The input amplifier of a pH meter listens to a source of about 100 MΩ, so stray fields from a hand or a charger upset it. It needs an electrical screen on the circuit board.

Measure from the centre of the amplifier's field, on the board's surface.
- Parts to be covered: within 20 × 16 mm, up to 2 mm high.
- Tracks leave the field near its corners and must not be touched.
- The screen is earthed to the board at the middle of each of the four sides.
- Case ribs press on the board from 14 mm to either side of the centre; stay inside them.
- It carries no load beyond handling. The inside of the case is dry, at 0 to 40 °C.
- 20,000 a year, to be placed in one movement.

Nickel silver solders without plating and folds well, so I blank the screen from 0.2 mm strip and fold up four walls in the same tool. A drawn can would close the corners, but it needs deeper tooling for a part that carries no load.

The can is 22 × 18 mm outside and 3.2 mm high. That clears the 20 × 16 mm field and its 2 mm parts, and ends 3 mm short of the ribs on each side. The inner bend radius equals the sheet's thickness, and the corners are relieved by 0.5 mm beyond the bends so that the walls fold without tearing.

Each wall keeps one foot, 4 mm wide, in its middle. Elsewhere the edge stands 0.5 mm off the board, so tracks pass under it near the corners. Four feet hold the can level while it is soldered.

The part in build123d (millimetres):

```python
"""Input shield. A folded can over the amplifier, with its lid on z = 0 and four walls rising from it."""

from build123d import *

CAN_W = 22
CAN_L = 18
CAN_H = 3.2
CAN_T = 0.2
CAN_R = 0.2
CAN_RELIEF = 0.5
CAN_FOOT, CAN_GAP = 4, 0.5  # the can stands on four feet, clear of the tracks

bend = CAN_R + CAN_T
with BuildPart() as can:
    for plane, span, length in ((Plane.XZ, CAN_W, CAN_L), (Plane.YZ, CAN_L, CAN_W)):
        with BuildSketch(plane) as section:
            Rectangle(span, CAN_H, align=(Align.CENTER, Align.MIN))
            fillet(section.vertices().group_by(Axis.Y)[0], bend)
            with Locations((0, CAN_T)):
                RectangleRounded(span - 2 * CAN_T, 2 * CAN_H, CAN_R, align=(Align.CENTER, Align.MIN), mode=Mode.SUBTRACT)
        extrude(amount=length / 2 - bend - CAN_RELIEF, both=True)
    with Locations((0, 0, CAN_H)):
        with GridLocations(CAN_W + CAN_FOOT, CAN_L + CAN_FOOT, 2, 2):
            Box(CAN_W, CAN_L, 2 * CAN_GAP, mode=Mode.SUBTRACT)

result = can.part
```
